- A pair of these joins the arm of a feed-pushing plough to its pivot tube.
- Measured from the pivot's axis: the tube is 50 mm in outside diameter. The arm is a 50 × 50 × 4 mm square tube that starts 35 mm out, with its centre line through the axis.
- One piece lies on each side of the arm.
- Lifting load: 640 N m about the pivot, 900 N m if the actuator stalls. Push along the alley, parallel to the axis: 2100 N at the plough's nose, 1180 mm out.
- The trough is 127 mm above the axis. The arm swings by 6°.
- Wet floor, manure and ammonia; the whole plough is zinc-coated after welding.
- 24 a year.

The arm cannot simply be butted to a round tube, since the small weld would carry the whole lifting moment. Two side plates give it long welds instead. Each is laser-cut from 10 mm S355 with a 50.3 mm hole that slips over the pivot tube.

The plate reaches 170 mm from the axis, so it overlaps the arm by 135 mm. It tapers as the moment passes into the arm, from 80 mm at the pivot end to 28 mm at the tip. The narrow tip leaves room on the 50 mm arm for a fillet weld above and below it.

Where the arm starts, the plate is 69 mm high. The pair has a section modulus of 2 × 10 × 69² / 6 = 15 900 mm³, so 900 N m gives 57 N/mm². The section through the hole comes out about the same. The push along the alley pulls one plate and presses the other with 2100 × 1145 / 60 = 40 kN, which adds 58 N/mm² where the arm starts and at most 142 N/mm² through the hole. Behind the hole 17 mm of metal remains, and the large corners there are rounded to 36 mm.

The model, in FreeCAD:

```python
"""Arm cheek."""

import FreeCAD as App
import Part
from FreeCAD import Vector

PIVOT_D = 50
LUG_T = 10


def outline(corners):
    """A prism LUG_T thick, centred on z = 0, through corners (x, y, radius)."""
    points = [Vector(x, y, -LUG_T / 2) for x, y, _ in corners]
    solid = Part.Face(Part.makePolygon(points + points[:1])).extrude(Vector(0, 0, LUG_T))
    for radius in sorted({c[2] for c in corners}):
        centres = [Vector(x, y, 0) for x, y, r in corners if r == radius]
        edges = [e for e in solid.Edges if any(e.CenterOfMass.distanceToPoint(p) < 0.001 for p in centres)]
        solid = solid.makeFillet(radius, edges)
    return solid


cheek = outline([(-42, -46, 36), (170, -14, 6), (170, 14, 6), (-42, 46, 36)])
cheek = cheek.cut(Part.makeCylinder(PIVOT_D / 2 + 0.15, LUG_T + 2, Vector(0, 0, -LUG_T / 2 - 1)))

result = cheek
Part.show(result)
```
